Inside a suction robot, a duct at 2,500 Pa below the outside air is closed by a cover, and this seal keeps the joint tight through damp use and at least one opening for repair. The duct's wall is about 2.2 mm thick at its top; measured from the duct's middle, its centre line is a 52 × 98 mm rectangle with 5 mm corners, whose short sides are hollowed by arcs of radius 27.3 about points 73 mm out on the long axis. The cover has a groove over this line, 3.4 mm wide and 1.8 mm deep, and the wall's top enters it and stops 1 mm from its floor; 100,000 seals are needed a year.

A gap of 1 mm between two large mouldings will vary, so the seal must be soft and have some squeeze to spare. I choose closed-cell foam 1.5 mm thick: the wall presses it down by a third, and a little scatter in the gap still leaves it in contact.

The band is 3 mm wide. That leaves 0.2 mm a side in the groove and covers the 2.2 mm wall with a margin.

It is die-cut from sheet as one unbroken loop. A strip laid round the groove would waste less foam, but it would have a joint, and a joint is where a vacuum duct leaks. The foam has its own adhesive, so it is stuck into the groove from its liner and stays with the cover when that is lifted off.

The part in CadQuery (millimetres):

```python
"""Duct gasket."""

import cadquery as cq

LENGTH, WIDTH = 290, 144
END_R = WIDTH / 2
WHEEL_Y = LENGTH / 2 - END_R
WALL = 2
DUCT_X = 25
DUCT_Y = 48
DUCT_CORNER = 4
CHAMBER_R = 26.3
GASKET_T = 1.5
GASKET_W = 3


def duct_plan(height, grow=0.0):
    """The vacuum duct: it lies under the fan, between the two greased gearboxes."""
    chambers = (
        cq.Workplane("XY")
        .pushPoints([(0, WHEEL_Y), (0, -WHEEL_Y)])
        .circle(CHAMBER_R + WALL - grow)
        .extrude(height)
    )
    return (
        cq.Workplane("XY")
        .rect(2 * (DUCT_X + grow), 2 * (DUCT_Y + grow))
        .extrude(height)
        .edges("|Z")
        .fillet(DUCT_CORNER + grow)
        .cut(chambers)
        .edges("|Z")
        .filter(
            lambda e: abs(e.Center().x) < DUCT_X - DUCT_CORNER - 1
            and abs(e.Center().y) > DUCT_Y + grow - 0.01
        )
        .fillet(DUCT_CORNER + grow)
    )


def duct_band(height, inner, outer):
    """A strip that follows the duct's wall, measured from the wall's middle."""
    return duct_plan(height, WALL / 2 + outer).cut(duct_plan(height, WALL / 2 + inner))


result = duct_band(GASKET_T, -GASKET_W / 2, GASKET_W / 2)
```
